- Carries a gripper's slide at the foot of a robot tool's leg; twelve a year.
- Datum: the rear face of the slide's moving plate when drawn back. Distances run backward from it.
- Leg: 30 x 30 mm end face above the part, with an M8 thread 20 mm deep at 22 mm.
- Slide: bolted along one side by M4 screws at 25 and 81 mm; its body ends at 103 mm.
- A brace sits on top from 37 to 129 mm, located on the centre line and held by an M5 screw at 121 mm.
- A holder for the slide's lead, 12 mm wide, clamps underneath at 273 mm.
- An adapter plate passes 10 mm in front of the datum.
- Load: up to 240 N along the part, 22 mm below its axis.
- Users shift the slide when the mould changes.

Four things clamp to three sides, and one of them must shift, so slotted profile suits better than a drilled bar. I take 30 x 30 mm in 6063-T6, the width of the leg's end. Slot nuts then hold slide, brace and lead holder without drilled holes, and the slide can be shifted along its slot. From the place given it can go back by less than 10 mm, because at 10 mm the adapter meets the nose.

The piece is sawn to 285 mm. The nose lies at the datum, 10 mm clear of the adapter, and the tail reaches 6 mm past the lead holder.

Only one hole is machined, 22 mm from the nose, for the leg's bolt. It is bored from below with a 14 mm counterbore, 10 mm deep. That goes 1 mm below the slot's 9 mm floor, so the head rests on a flat ring and not on the slot's edges. With 20 mm left under the head, an M8 x 35 bolt enters the leg by 15 mm.

CAD program (FreeCAD, mm):

```python
"""Near carrier. Its nose, at the datum, is z = 0; z points forward and y up."""

import math
import FreeCAD as App
import Part
from FreeCAD import Vector

Y, Z = Vector(0, 1, 0), Vector(0, 0, 1)
CLEARANCE = {3: 3.4, 4: 4.5, 5: 5.5, 6: 6.6, 8: 9}
COUNTERBORE = {3: 6.5, 4: 8, 5: 9.5, 6: 11, 8: 14}
PROFILE, SLOT_W, SLOT_LIP, SLOT_ROOM, SLOT_DEPTH, CORE_D, PROFILE_EDGE = 30, 8.2, 2.2, 16.5, 9, 6.8, 2  # 30 series, slot 8
CARRIER_L, CARRIER_NOSE, LEG_BOLT_SINK = 285, 22, 10


def polar(r, angle):
    return r * math.cos(math.radians(angle)), r * math.sin(math.radians(angle))


def counterbored(d, length, sink, start, direction):
    head = Part.makeCylinder(COUNTERBORE[d] / 2, sink, start, direction)
    shank = Part.makeCylinder(CLEARANCE[d] / 2, length, start, direction)
    return head.fuse(shank).removeSplitter()


def t_slot(angle):
    """The corners of one slot, for the face that lies at that angle from the core."""
    face, room = PROFILE / 2, SLOT_ROOM / 2
    side = [(face, SLOT_W / 2), (face - SLOT_LIP, SLOT_W / 2), (face - SLOT_LIP, room), (face - 5, room), (face - SLOT_DEPTH, room - SLOT_DEPTH + 5)]
    c, s = polar(1, angle)
    return [(u * c - v * s, u * s + v * c) for u, v in [(u, -v) for u, v in side] + side[::-1]]


def profile_corners():
    face = PROFILE / 2
    half = t_slot(0) + [(face, face)] + t_slot(90) + [(-face, face)]
    return half + [(-x, -y) for x, y in half]


def carrier_bar(length, nose):
    points = [Vector(x, y, 0) for x, y in profile_corners()]
    section = Part.Face(Part.makePolygon(points + points[:1]))
    bar = section.extrude(Z * -length)

    # The four outer corners of the profile
    face = PROFILE / 2
    corners = [
        e for e in bar.Edges
        if abs(abs(e.CenterOfMass.x) - face) < 1e-4
        and abs(abs(e.CenterOfMass.y) - face) < 1e-4
    ]
    bar = bar.makeFillet(PROFILE_EDGE, corners)

    core = Part.makeCylinder(CORE_D / 2, length, Vector(0, 0, -length))
    bolt = counterbored(8, PROFILE, LEG_BOLT_SINK, Vector(0, -face, -nose), Y)
    return bar.cut(core).cut(bolt).removeSplitter()


result = carrier_bar(CARRIER_L, CARRIER_NOSE)
Part.show(result)
```
